Between a robot's tool flange and its carton gripper sits this part, which must let the gripper come off whole while it stays on the flange itself. Above is an ISO 9409-1-80-6-M8 flange: a 50 mm pilot bore, six M8 threads on an 80 mm circle, and an 8 mm dowel 40 mm from the centre that stands 10 mm proud. Below is the gripper's square tube, 120 mm outside and 112 mm inside, with two 6.6 mm holes in each side, 33 mm either way from its middle and 7 mm under its rim; gripper and load weigh 50 kg and are turned with up to 230 N·m, on 1,500 robots a year.

Two joints at right angles solve the access problem. The flange screws go up from below and are hidden once the gripper is on, while the gripper's own screws come in from the sides.

A 120 mm square plate, 12 mm thick, rests on the tube's rim. Under it a plug 111.6 mm square and 14 mm deep enters the tube with 0.2 mm of play a side. Eight M6 threads in its flanks share the turning load: 230 N·m / (8 × 0.056 m) ≈ 510 N each. Wells 15 mm wide sink the flange screws' heads into the plug.

On top, a 49.94 mm pilot 4 mm high centres the part, and a reamed hole 11 mm deep takes the dowel without bottoming.

Everything fits in 30 mm flat bar of 6061-T6, sawn and milled, so no casting pattern is needed. It is anodised.

The part in build123d (millimetres):

```python
"""Gripper adapter."""

import math
from collections import namedtuple
from build123d import *

Bolts = namedtuple("Bolts", "m length grip spots washer", defaults=(0,))  # grip: what the screws clamp, without their captive washer
Seat = namedtuple("Seat", "name plane d height cored inner lead", defaults=(0, 0, 0))  # a round floor; with a lead-in, an H7 bore
Pad = namedtuple("Pad", "name plane w h height corner", defaults=(11,))  # an oblong floor
Boss = namedtuple("Boss", "name plane size corner height margin")  # a square or round spigot, cleared so far all round
Spotface = namedtuple("Spotface", "name plane spots d height")  # floors for screw heads
Holes = namedtuple("Holes", "name plane spots d depth through pitch reamed", defaults=(True, 0, False))
PITCH = {3: 0.5, 4: 0.7, 5: 0.8, 6: 1, 8: 1.25, 10: 1.5, 12: 1.75, 16: 2, 20: 2.5}
CLEARANCE = {3: 3.4, 4: 4.5, 5: 5.5, 6: 6.6, 8: 9, 10: 11, 12: 13.5, 16: 17.5, 20: 22}
CENTRE = ((0, 0),)


def face_z(z, way=1, x=0, y=0):
    return Plane((x, y, z), x_dir=(1, 0, 0), z_dir=(0, 0, way))


def polar(r, angle):
    return r * math.cos(math.radians(angle)), r * math.sin(math.radians(angle))


def on_circle(d, angles):
    return tuple(polar(d / 2, a) for a in angles)


def circle_of(count, d, start=0):
    return on_circle(d, [start + k * 360 / count for k in range(count)])


def oblong(u0, u1, v0, v1, r=0):
    return (u0, v0, r), (u1, v0, r), (u1, v1, r), (u0, v1, r)


def engaged(bolts):
    return bolts.length - bolts.grip - bolts.washer


def cleared(name, plane, bolts):
    return Holes(name, plane, bolts.spots, CLEARANCE[bolts.m], bolts.grip)


def tapped(name, plane, bolts, through=0):
    depth = through or math.ceil(engaged(bolts) + 2 * PITCH[bolts.m])
    return Holes(name, plane, bolts.spots, bolts.m, depth, bool(through), PITCH[bolts.m])


PILOT_PLAY = 0.06
REAMING, LEAD_IN = 0.2, 0.8
TOOL_BOLTS, TOOL_DOWEL = Bolts(8, 20, 12, circle_of(6, 80, 30)), ((40, 0),)
ADAPTER = (120, 120, 12)
COLUMN_SIZE = 120
COLUMN_WALL = 4
COLUMN_PLAY = 0.2
ADAPTER_PILOT = Boss("pilot", face_z(ADAPTER[2]), 50 - PILOT_PLAY, 25 - PILOT_PLAY / 2, 4, 60)
ADAPTER_PLUG = Boss("plug", face_z(0, -1), COLUMN_SIZE - 2 * (COLUMN_WALL + COLUMN_PLAY), 4, 14, 8)  # it stands in the column
COLUMN_BOLTS = Bolts(6, 16, COLUMN_WALL + COLUMN_PLAY, ((33, 0), (-33, 0)))  # two in each side: with them the gripper comes off whole


def sides(size, z):
    return [Plane((*polar(size / 2, a), z), x_dir=(*polar(1, a + 90), 0), z_dir=(*polar(1, a), 0)) for a in range(0, 360, 90)]


ADAPTER_CUTS = [ADAPTER_PILOT, ADAPTER_PLUG, Spotface("screw seats", face_z(0, -1), TOOL_BOLTS.spots, 15, ADAPTER_PLUG.height), cleared("flange screws", face_z(0, -1), TOOL_BOLTS),
                Holes("dowel", face_z(ADAPTER[2]), TOOL_DOWEL, 8, 11, False, 0, True)]
ADAPTER_SIDE_CUTS = [tapped("column screws", side, COLUMN_BOLTS) for side in sides(ADAPTER_PLUG.size, -ADAPTER_PLUG.height / 2)]


def outline(points):
    """The face within corners (u, v) or (u, v, radius)."""
    spots, runs = [Vector(p[0], p[1]) for p in points], []
    for k, (p, here) in enumerate(zip(points, spots)):
        if len(p) < 3 or not p[2]:
            runs.append([here])
            continue
        back, on = (spots[k - 1] - here).normalized(), (spots[(k + 1) % len(spots)] - here).normalized()
        half = math.acos(back.dot(on)) / 2
        leg = p[2] / math.tan(half)
        runs.append([here + back * leg, here + (back + on).normalized() * (p[2] / math.sin(half) - p[2]), here + on * leg])
    edges = []
    for run, after in zip(runs, runs[1:] + runs[:1]):
        if len(run) == 3:
            edges.append(Edge.make_three_point_arc(*run))
        edges.append(Edge.make_line(run[-1], after[0]))
    face = Face(Wire(edges))
    return face if face.normal_at().Z > 0 else outline(points[::-1])


def raised(points, plane, height, draft=0, mode=Mode.ADD):
    extrude(plane * outline(points), amount=height, taper=draft, mode=mode)


def drilled_depth(holes):
    return holes.depth + (0 if holes.through else math.ceil(2 * holes.pitch) + 2 * holes.reamed)


def cutters(cut):
    """What one machined feature takes away."""
    if isinstance(cut, Pad):
        return [cut.plane * Solid.extrude(outline(oblong(-cut.w / 2, cut.w / 2, -cut.h / 2, cut.h / 2, cut.corner)), (0, 0, cut.height))]
    if isinstance(cut, Boss):
        island = Face(Wire.make_circle(cut.corner)) if cut.size == 2 * cut.corner else outline(centred(cut.size, cut.size, cut.corner))
        spigot, around = (Solid.extrude(face, (0, 0, cut.height)) for face in (island, outline(centred(*[cut.size + 2 * cut.margin] * 2))))
        return [cut.plane * (around - spigot.chamfer(LEAD_IN, None, spigot.edges().group_by(Axis.Z)[-1]))]
    r = cut.d / 2
    if isinstance(cut, Holes):
        side = [(r, -cut.depth), (r, 0)]
        if drilled_depth(cut) > cut.depth:
            drill = r - (cut.pitch + REAMING * cut.reamed) / 2
            side = [(drill, -drilled_depth(cut)), (drill, -cut.depth), *side]
    elif isinstance(cut, Seat) and cut.lead:
        side = [(r, 0), (r, cut.height - cut.lead), (r + cut.lead, cut.height)]
    else:
        side = [(r, 0), (r, cut.height)]
    tool = Solid.revolve(Plane.XZ * outline([(0, side[0][1]), *side, (0, side[-1][1])]), 360, Axis.Z)
    return [cut.plane.location * Pos(u, v) * tool for u, v in getattr(cut, "spots", CENTRE)]


def machined(cuts):
    for cut in cuts:
        add(cutters(cut), mode=Mode.SUBTRACT)


def centred(length, width, r=0):
    return oblong(-length / 2, length / 2, -width / 2, width / 2, r)


def adapter_blank():
    with BuildPart() as part:
        raised(centred(*ADAPTER[:2]), face_z(-ADAPTER_PLUG.height), ADAPTER_PLUG.height + ADAPTER[2] + ADAPTER_PILOT.height)
    return part.part


casting = adapter_blank()
cores = []
cuts = ADAPTER_CUTS + ADAPTER_SIDE_CUTS

with BuildPart() as part:
    add(casting)
    for core in cores:
        add(core, mode=Mode.SUBTRACT)
    machined(cuts)

result = part.part
```
